Under the turntable of a laboratory autosampler lies a deck that catches spilt solvent and closes the front of the base. The electrics are directly below. Positions are from the middle, the side plates' front edge and the bench.

Requirements:
- Fit between side plates 242 apart, whose edges rise to 101, and reach back to a wall at 249.
- Rest on side rails at height 96.5, which reach in to 101 from the middle. Their M3 nuts are at 110.5 each side, 218 back.
- Rest in front on a rail at height 40, with M3 screws from below at 80 each side, 28 back.
- Take a splash collar, 53 across with a 66 flange, at 134 back, and a grommet for a 15 hole at 235 back.
- Stay below the turntable, which turns at height 104; nothing may stand proud where hands wipe.
- Let spills run off at the front.
- The needle's thrust doesn't reach it.
- Be earthed to the housing through its deck screws, since hands touch it and the electrics are below.

300 a year.

Spills must find no seam on their way to the front, so the deck, the apron and a return under it are one sheet, bent twice. It is 5052-H32, laser-cut, bent and painted; 300 a year wouldn't pay for a pressing tool.

The top lies at 99, which is 2 below the side plates' edges, so liquid is held at the sides and leaves over the rounded front bend. The sheet is 241.2 wide and stops 0.4 short of both plates and the wall. That gap lets it go in after painting and is then filled with sealant.

The sheet is 2.5 thick. A countersunk M3 head needs 1.7 of that, so both deck screws lie flush. Their countersinks are masked from paint, because the screws earth the deck. Liquid could also creep down past them, so once they are tight the groove round each head is filled with the same sealant and wiped flush. The return runs back to 35 and has two 4.2 holes for pressed M3 nuts, so no screw shows on the apron. The collar's hole is 53.3, a close fit for bonding.

The model, in build123d:

```python
"""Deck."""

from math import atan2, cos, degrees, radians, sin
from build123d import *

WIDTH = 248
SIDE_T = 3
INSIDE = WIDTH / 2 - SIDE_T
SEAM = 0.4
PANEL_HALF = INSIDE - SEAM
WALL_Y = 249
DECK_T, DECK_Z, APRON_Y, BASE_Z = 2.5, 99, 5, 40
DECK_SCREW = (110.5, 218)
APRON_SCREW, APRON_RETURN = (80, 28), 35
TABLE_Y = 134
COLLAR_D = 53
ANVIL_D = 11
ANVIL_Y = 235
ANVIL_GROMMET = (ANVIL_D, 15, 18)
CLEAR = {3: 3.4, 4: 4.5, 5: 5.5}
CLINCH = {3: (4.2, 6.3, 1.5), 4: (5.4, 7.9, 2)}
COUNTERSINK = 6.72
UP = (Align.CENTER, Align.CENTER, Align.MIN)


def along(point, angle, length):
    return point[0] + length * cos(radians(angle)), point[1] + length * sin(radians(angle))


def meet(a, angle_a, b, angle_b):
    """Where two lines cross, each given by a point and a direction."""
    run = ((b[0] - a[0]) * sin(radians(angle_b)) - (b[1] - a[1]) * cos(radians(angle_b))) / sin(radians(angle_b - angle_a))
    return along(a, angle_a, run)


def pair(x, *rest):
    return [(-x, *rest), (x, *rest)]


def bent_section(line, thickness):
    """Section of a bent sheet, inner radii one thickness. The metal lies to the left of the line."""
    ways = [degrees(atan2(b[1] - a[1], b[0] - a[0])) for a, b in zip(line, line[1:])]
    back = [along(line[0], ways[0] + 90, thickness)]
    back += [meet(along(p, u + 90, thickness), u, along(p, v + 90, thickness), v) for p, u, v in zip(line[1:], ways, ways[1:])]
    back += [along(line[-1], ways[-1] + 90, thickness)]
    with BuildSketch() as section:
        Polygon(*line, *back[::-1], align=None)
        for front, rear, u, v in zip(line[1:], back[1:], ways, ways[1:]):
            outer, inner = (front, rear) if sin(radians(v - u)) > 0 else (rear, front)
            fillet(section.vertices().sort_by_distance(inner)[0], thickness)
            fillet(section.vertices().sort_by_distance(outer)[0], 2 * thickness)
    return section.sketch


def turned(profile):
    """A body of revolution about z from its (radius, z) outline."""
    with BuildPart() as body:
        with BuildSketch(Plane.XZ):
            Polygon(*profile, align=None)
        revolve(axis=Axis.Z)
    return body.part


def countersunk():
    """The room of an M3 countersunk screw, from z = 0 downward."""
    r = CLEAR[3] / 2
    return turned([(0, 0), (COUNTERSINK / 2, 0), (r, r - COUNTERSINK / 2), (r, -4), (0, -4)])


with BuildPart() as deck:
    with BuildSketch(Plane.YZ):
        add(bent_section([(WALL_Y - SEAM, DECK_Z), (APRON_Y, DECK_Z), (APRON_Y, BASE_Z), (APRON_RETURN, BASE_Z)], DECK_T))
    extrude(amount=PANEL_HALF, both=True)
    with BuildSketch(Plane.XY.offset(DECK_Z)):
        with Locations((0, TABLE_Y)):
            Circle(COLLAR_D / 2 + 0.15)
        with Locations((0, ANVIL_Y)):
            Circle(ANVIL_GROMMET[1] / 2)
    extrude(amount=-DECK_T, mode=Mode.SUBTRACT)
    with Locations(*pair(*DECK_SCREW, DECK_Z)):
        add(countersunk(), mode=Mode.SUBTRACT)
    with Locations(*pair(*APRON_SCREW, BASE_Z)):
        Cylinder(CLINCH[3][0] / 2, DECK_T, align=UP, mode=Mode.SUBTRACT)

result = deck.part
```
